The column of a desktop robot turns on one large ball bearing in the base. I need the rotating part that joins the bearing's outer ring, the drive and the column's disc.

Heights count from the bearing's lower face. The bearing is 45 x 75 x 10 and its inner ring stands still; a fixed clamp of Ø52 with screw heads lies on top of that ring. A ring plate, Ø88 outside and Ø68 inside, clamps the outer ring from below with four M2.5 on Ø81, at 0°. The disc sits at height 16 with four M3 on Ø81, at 45°, and a Ø67.4 pilot 2 deep. The pinion has 30 teeth of module 1, 20°, between heights 10.5 and 15.5, and must run at 1:3.

Peak torque is 2.7 N m and the tilting moment up to 8 N m. Dry room, greased teeth, 100 a year.

A ratio of 1:3 makes 90 teeth, so the pitch circle is Ø90 and the axes stand 60 apart. At 2.7 N m the teeth carry 2.7 / 0.045 = 60 N, which 6061 aluminium bears on a 5 mm pinion. The rim is 6 wide, to cover the pinion with 0.5 at each side.

The part is turned from tube, with seat and tooth rim in one chucking so that the teeth run true to the bearing, then hobbed on that seat. The seat is 0.01 under Ø75 for a press fit and ends at a shoulder with a Ø68 bore, which clears the inner clamp and takes the disc's pilot.

Below the teeth the body is Ø86.6. That is less than the Ø87.5 root circle, so the hob runs out freely. The wall round the seat is 5.8 thick, enough for the M3 threads from above and the M2.5 from below, which lie 45° apart and don't meet.

CAD program (CadQuery, mm):

```python
"""Swivel wheel. The bearing's lower face, from which heights count, lies at z = 16."""

import math
import cadquery as cq

BREAK = 0.4  # lead-in on turned edges
PITCH = {2: 0.4, 2.5: 0.45, 3: 0.5}
BASE_BEARING_OUTSIDE, BASE_BEARING_WIDTH = 75, 10  # 16009
SEAT_UNDER = 0.01
MODULE, PRESSURE_ANGLE, BACKLASH = 1, 20, 0.1
BASE_TEETH = 90
GEAR_W = 5
BASE_BEARING_Z, WHEEL_TOP, WHEEL_BODY_D, WHEEL_BORE, WHEEL_PCD = 16, 32, 86.6, 68, 81
WHEEL_TEETH_FROM = WHEEL_TOP - GEAR_W - 1
TAP_DEPTH = 6.5


def circle_of(pcd, start=45, count=4):
    return [(pcd / 2 * math.cos(a), pcd / 2 * math.sin(a)) for a in (math.radians(start + 360 * k / count) for k in range(count))]


def half_section(profile):
    """The face to revolve, from (radius, z) corners."""
    return cq.Workplane("XZ").polyline(profile).close()


def tap_drill_depth(d, depth):
    return depth + 3 * PITCH[d]


def drilled_hole(d, depth):
    """Down from z = 0, with the drill's point."""
    return half_section([(0, 0), (d / 2, 0), (d / 2, -depth), (0, -depth - 0.3 * d)]).revolve()


def tapped_hole(d, depth):
    thread = cq.Workplane("XY").circle(d / 2).extrude(-depth)
    return drilled_hole(d - PITCH[d], tap_drill_depth(d, depth)).union(thread)


def tooth_gaps(teeth, height):
    """The gaps of an involute wheel; a tooth lies on +x."""
    pitch_r = MODULE * teeth / 2
    base_r, root_r, over_r = pitch_r * math.cos(math.radians(PRESSURE_ANGLE)), pitch_r - 1.25 * MODULE, pitch_r + 1.2 * MODULE
    involute = lambda r: math.tan(a := math.acos(min(base_r / r, 1))) - a
    half = lambda r: (math.pi * MODULE / 2 + BACKLASH) / (2 * pitch_r) - involute(pitch_r) + involute(r)
    radii = [root_r + (over_r - root_r) * k / 5 for k in range(6)]
    left, right = ([(r * math.cos(half(r)), s * r * math.sin(half(r))) for r in radii] for s in (1, -1))
    gap = (
        cq.Workplane("XY")
        .spline(left)
        .lineTo(*right[-1])
        .spline(right[-2::-1], includeCurrent=True)
        .threePointArc((root_r, 0), left[0])
        .close()
        .extrude(height)
        .val()
    )
    return cq.Workplane("XY").polarArray(0, 180 / teeth, 360, teeth).eachpoint(lambda loc: gap.moved(loc), True)


def tip_radius(teeth):
    return MODULE * (teeth + 2) / 2


def holes_at(z, points, hole):
    return cq.Workplane("XY", origin=(0, 0, z)).pushPoints(points).eachpoint(lambda loc: hole.val().moved(loc), True)


BASE_SEAT_TOP = BASE_BEARING_Z + BASE_BEARING_WIDTH


def swivel_wheel_profile():
    seat, body, tip, bore = (BASE_BEARING_OUTSIDE - SEAT_UNDER) / 2, WHEEL_BODY_D / 2, tip_radius(BASE_TEETH), WHEEL_BORE / 2
    return [(body - BREAK, BASE_BEARING_Z), (body, BASE_BEARING_Z + BREAK), (body, WHEEL_TEETH_FROM), (tip, WHEEL_TEETH_FROM), (tip, WHEEL_TOP),
            (bore + BREAK, WHEEL_TOP), (bore, WHEEL_TOP - BREAK),
            (bore, BASE_SEAT_TOP), (seat, BASE_SEAT_TOP), (seat, BASE_BEARING_Z + BREAK), (seat + BREAK, BASE_BEARING_Z)]


wheel = (
    half_section(swivel_wheel_profile())
    .revolve()
    .cut(tooth_gaps(BASE_TEETH, WHEEL_TOP + 1))
    .cut(holes_at(WHEEL_TOP, circle_of(WHEEL_PCD), tapped_hole(3, TAP_DEPTH)))
    .cut(holes_at(BASE_BEARING_Z, circle_of(WHEEL_PCD, 0), tapped_hole(2.5, TAP_DEPTH).rotate((0, 0, 0), (1, 0, 0), 180)))
)

result = wheel
```
